A field robot carries a sensor head on a mast. The mast's lower end needs an upright holder, welded to a foot plate, and a shaft runs right through the place where it stands.

Heights are from the top of the foot plate, which has a 40 mm hole.

- Mast: 42 mm tube, lower end at 124 mm. M4 threads in its front and rear at 139 and 164 mm.
- Support the mast over about 80 mm.
- Shaft: 25 mm, running front to rear, centre at 39 mm. It bows up to 1 mm, and the holder may stand 0.8 mm off its place. They must not touch.
- Two leads, 3 mm and 2.5 mm thick, pass up inside, beside the shaft.
- Someone may push the head rearward with 150 N at 506 mm.
- Rain and hands reach it.
- Needed: one a year.

The shaft decides this part. Its hole must be 25 mm plus twice 1.8 mm, so I make it 29 mm, and it goes through the front and rear walls, where a rearward push strains a tube most.

A tube of 48 mm outside and 40 mm inside keeps two side arcs there, with a section modulus of about 1,600 mm³. The push gives 150 × 0.467 = 70 N m, or 44 MPa. That suits 6061-T6, which also welds to the foot. The 20 mm inside radius leaves 7.5 mm beside the shaft for the leads.

It is turned from thick tube. At 124 mm the bore opens to 42.2 mm, so the mast drops in and rests on a 1.1 mm step. The seat continues to 204 mm, which gives the 80 mm of support. Four 4.5 mm holes take the mast's screws. Above 174 mm the outside tapers to 45 mm. The piece is tumbled before welding, so hands meet no sharp edge.

CAD program (CadQuery, mm):

```python
"""Mast socket."""

import cadquery as cq

CLEARANCE = {2: 2.4, 2.5: 2.9, 3: 3.4, 4: 4.5, 5: 5.5, 6: 6.6, 8: 9}  # ISO 273 medium
LEAD_IN = 0.5
PIVOT_Z = 405
DECK_Z = 360
SHAFT_D = 25
MAST_D = 42
MAST_Z = 490
MAST_SCREW_Z = (505, 530)
FOOT_T = 6
SOCKET_D = 48
SOCKET_BORE = 40
SOCKET_TAPER_Z = 540
SOCKET_TOP = 570
SHAFT_PASS_D = SHAFT_D + 4  # the pivot shaft passes the socket with room to bend

SOCKET_Z = DECK_Z + FOOT_T

top, seat = SOCKET_TOP - SOCKET_Z, MAST_Z - SOCKET_Z
mast_r = (MAST_D + 0.2) / 2

socket = (
    cq.Workplane("XZ")
    .polyline([
        (SOCKET_BORE / 2, 0),
        (SOCKET_D / 2, 0),
        (SOCKET_D / 2, SOCKET_TAPER_Z - SOCKET_Z),
        ((MAST_D + 3) / 2, top),
        (mast_r + LEAD_IN, top),
        (mast_r, top - LEAD_IN),
        (mast_r, seat),
        (SOCKET_BORE / 2, seat),
    ])
    .close()
    .revolve(360, (0, 0, 0), (0, 1, 0))
)

shaft_pass = (
    cq.Workplane("XZ")
    .center(0, PIVOT_Z - SOCKET_Z)
    .circle(SHAFT_PASS_D / 2)
    .extrude(SOCKET_D, both=True)
)
mast_screws = (
    cq.Workplane("XZ")
    .pushPoints([(0, z - SOCKET_Z) for z in MAST_SCREW_Z])
    .circle(CLEARANCE[4] / 2)
    .extrude(SOCKET_D, both=True)
)

result = socket.cut(shaft_pass).cut(mast_screws)
```
